The switchgear of a small control box is wired on the bench and then put in as one unit. This part carries it. Datum: the middle of the box's back wall, y across, z up; the wall is 377 × 294 mm inside.

- Four M6 bolts at y = ±126, z = −84 and −20 hold it, and hang the whole box. It stands 8 mm off the wall, and goes in from the front, past a lip on one side that reaches in to y = 172.
- Cables come through a 32 mm opening at (0, −22).
- Two 168 mm equipment rails, centred at y = −30, z = 68 and −86, each with two M4 screws 140 mm apart.
- A servo drive at (88, 18), with M4 screws 182 mm apart in height.
- Four M5 earth connections with bare metal contact.
- The gear weighs 3.3 kg. There is no access from behind once fitted.
- 100 a year.

Bare metal for the earths and no access from behind settle most of it. I use 2 mm galvanised sheet, laser-cut to 340 × 270 mm. The zinc protects it without paint, so every earth lug has metal contact.

Six M4 clinch nuts sit in 5.4 mm holes for the rails and the servo drive, and four M5 clinch studs in a row near the lower edge take the earths, 26 mm apart. All are pressed in, so the gear's screws and earth nuts go on from the front, with nothing to hold behind. The nuts stand 2 mm out behind, within the 8 mm gap.

Four 6.6 mm holes take the bolts. The cable opening is 40 mm, 4 mm clear all round the one in the wall, so that leads do not rub on the plate's edge. At 3.3 kg the flat sheet needs no folds.

The model, in build123d:

```python
"""Mounting plate. z runs from the floor: the brief's datum, on the wall's inner face, is at (-1.5, 0, 282). The gear sits on the -x side."""

from build123d import *

CLEARANCE = 130
PANEL_T = 2
SHEET_T = 1.5
BOX_Z = CLEARANCE + 2
BOX_H = 300
CLINCH_HOLE = 5.4
BOX_BOLTS = [(y, z) for y in (-126, 126) for z in (198, 262)]
BOX_PASS, BOX_PASS_AT = 32, (0, 260)
MOUNT, MOUNT_GAP = (340, 270), 8
EARTH_BAR = [(148 - 26 * k, 162) for k in range(4)]  # studs for the inlet, the box, the cabinet and the door
MOUNT_X = -SHEET_T - MOUNT_GAP - PANEL_T
DIN_RAILS = (350, 196)
DIN_Y = -30
DIN_SCREWS = (-70, 70)
SERVO_AT = (88, 300)
SERVO_HOLES = 182
METRIC = {2.5: (0.45, 2.9, 4.5, 2), 3: (0.5, 3.4, 5.5, 2.5), 4: (0.7, 4.5, 7, 3), 5: (0.8, 5.5, 8.5, 4), 6: (1, 6.6, 10, 5), 8: (1.25, 9, 13, 6)}
DOWN = (Align.CENTER, Align.CENTER, Align.MAX)


def place(origin, z, x=None):
    return Location(Plane(origin, x_dir=x, z_dir=z))


def facing_left(x, points):
    return [place((x, y, z), (-1, 0, 0), (0, -1, 0)) for y, z in points]


def bore(places, d, depth):
    with Locations(*places):
        Cylinder(d / 2, depth, align=DOWN, mode=Mode.SUBTRACT)


def clearance(places, m, depth, sink=0.0):
    bore(places, METRIC[m][1], depth)
    if sink:
        bore(places, METRIC[m][2] + 1, sink)


BOX_MIDDLE = BOX_Z + BOX_H / 2
RAIL_MOUNTS = [(DIN_Y + y, z) for z in DIN_RAILS for y in DIN_SCREWS]
SERVO_MOUNTS = [(SERVO_AT[0], SERVO_AT[1] + side * SERVO_HOLES / 2) for side in (-1, 1)]
MOUNT_NUTS = [*RAIL_MOUNTS, *SERVO_MOUNTS]

with BuildPart() as mount:
    with BuildSketch(Plane.YZ.offset(MOUNT_X)):
        with Locations((0, BOX_MIDDLE)):
            RectangleRounded(*MOUNT, 5)
    extrude(amount=PANEL_T)
    clearance(facing_left(MOUNT_X, BOX_BOLTS), 6, PANEL_T)
    bore(facing_left(MOUNT_X, [BOX_PASS_AT]), BOX_PASS + 8, PANEL_T)
    bore(facing_left(MOUNT_X, MOUNT_NUTS), CLINCH_HOLE, PANEL_T)
    bore(facing_left(MOUNT_X, EARTH_BAR), 5, PANEL_T)

result = mount.part
```
